Design the pivot pin for a cart's rocking front axle. Distances are along the pin, from the middle of the pivot.

1. The axle turns on two greased bronze bushes from 85 to 165 each side. Their bore is 80.04 when fitted.
2. The pin is held in two frame bosses from 166 to 235 each side, bored to 80.2.
3. It is pushed in from the rear, with the axle held up on a jack.
4. A keeper plate, 10 thick, is bolted to the rear boss's outer face. Its straight edge lies 30 from the pin's axis and must stop the pin from turning and sliding.
5. Load: 187 kN across the pin, shared by both bushes, while the axle rocks 2 degrees each way.

One per cart, 40 a year.

Each bush pushes with 93.5 kN, about 75 mm from the middle of its boss. That bends the pin with 7.0 kN m, and at 79.9 diameter the stress is about 140 MPa. 42CrMo4 carries this with ample margin, and it can be hardened where the bushes rub.

The diameter leaves 0.14 in the bushes and 0.3 in the bosses, so the pin slides in by hand force once the axle is lined up. A lead-in, 4 long and 1.5 deep, helps it find the bores.

The pin is 495 long: flush with the front boss and 25 proud at the rear. There a slot, 10.5 wide, is cut to 29.5 from the axis. The keeper drops into it with 0.5 of play and blocks both turning and sliding.

It is turned, slotted, hardened under the bushes and ground.

The part in build123d (millimetres):

```python
"""Rocker pin."""

from build123d import *

PIN_D = 80
PIN_PLAY = 0.1
BOSS_END = 235
KEEPER = (116, 36, 10)
KEEPER_AT = 30
PIN_TAIL = 25


def half_section(*points):
    """Radius and height of each corner of a turned piece."""
    with BuildSketch(Plane.XZ) as sketch:
        with BuildLine():
            Polyline(*points, close=True)
        make_face()
    return sketch.sketch


KEEPER_PLAY = 0.5


def kept_pin(d, reach, nose=0):
    """A pin along z, which points to the rear: a lead-in in front, a small chamfer behind, and a slot for its keeper plate just outside the rear boss."""
    revolve(half_section((0, -reach - nose), (d / 2 - 1.5 - nose / 4, -reach - nose), (d / 2, 4 - reach), (d / 2, reach + PIN_TAIL - 1), (d / 2 - 1, reach + PIN_TAIL), (0, reach + PIN_TAIL)))
    with Locations((0, KEEPER_AT - KEEPER_PLAY, reach)):
        Box(d, d, KEEPER[2] + KEEPER_PLAY, align=(Align.CENTER, Align.MIN, Align.MIN), mode=Mode.SUBTRACT)


with BuildPart() as pin:
    kept_pin(PIN_D - PIN_PLAY, BOSS_END)

result = pin.part
```
